Design the drive shaft of a resin metering gear pump. Distances run along the axis from the pump's mounting face, positive toward the motor.

- Gear: 12 mm bore H6, 15 mm wide, centred at -37.5, keyed 4 mm wide. It must sit true, as its tips clear the housing by only 0.035 mm.
- Plain bushes, 12 mm bore H6, at -56 to -46, -29 to -19 and -15 to -5, wetted by resin.
- The blind bore round the far end stops at -57.
- PTFE packing, 12 mm bore, from 6 to 19.
- Coupling hub: 12 mm bore from 70 to 93, with a 4 mm key.
- Torque 1.8 N m running, 9 N m if the motor stalls; 205 rpm.
- Side load on the gear up to 1.6 kN.
- The gear and the packing go on over a shaft end.

240 a year.

Every neighbour has a 12 mm bore, so the shaft is nearly plain, and the differences are hundredths. Under the gear a 13 mm length is ground to 12 mm h6, so the gear can shift on it by 0.011 mm at most. The rest is 11.97 mm, which gives the bushes a running film and lets gear and packing slide on. That film lets the shaft itself move 0.015 mm toward the housing wall, or 0.021 mm in the widest H6 bush. At the loosest limits the two take 0.032 of the tips' 0.035 mm, and bending takes the last 0.003, so as drawn the tips can touch. The bush lengths must go up to between 11.98 and 11.99 mm, never under. That leaves the tips 0.005 mm at the same limits, and the bushes at least 0.01 mm of play.

It runs from -56 to 92 mm, 148 mm in all, and stops 1 mm short of the blind bore. Both ends have 0.5 mm chamfers to spare the packing.

Two milled keyseats, 4 x 12 mm and 2.5 deep, lie in line at -37.5 and 82. At the gear, 1.6 kN between bushes 27 mm apart bends the shaft with about 11 N m. The 132 mm³ left beside the keyseat sees about 80 MPa.

I use 420 stainless, turned and milled soft, then hardened to 50 HRC and ground. Soft stainless would score under the packing.

The part in CadQuery (millimetres):

```python
"""Pump shaft."""

import cadquery as cq

LEAD_IN = 0.5
GEAR_W = 15
PORT_T = 30
JOURNAL_PLAY = 0.03
SHAFT_D = 12
SHAFT_ENDS = (-56, 92)
KEY = (4, 12)
KEY_SEAT = 3.5
GEAR_Z = -PORT_T - GEAR_W
GEAR_SEAT = (GEAR_Z + 1, -PORT_T - 1)  # H6/h6 under the drive gear, so that its tips stay off the pocket's wall
KEY_Z = (GEAR_Z + GEAR_W / 2, 82)

journals = (
    cq.Workplane("XY", origin=(0, 0, SHAFT_ENDS[0]))
    .circle((SHAFT_D - JOURNAL_PLAY) / 2)
    .extrude(SHAFT_ENDS[1] - SHAFT_ENDS[0])
    .faces("<Z or >Z")
    .edges()
    .chamfer(LEAD_IN)
)

gear_seat = (
    cq.Workplane("XY", origin=(0, 0, GEAR_SEAT[0]))
    .circle(SHAFT_D / 2)
    .extrude(GEAR_SEAT[1] - GEAR_SEAT[0])
)

keyways = (
    cq.Workplane("YZ", origin=(KEY_SEAT, 0, 0))
    .pushPoints([(0, z) for z in KEY_Z])
    .slot2D(KEY[1], KEY[0], 90)
    .extrude(KEY[0])
)

result = journals.union(gear_seat).cut(keyways)
```
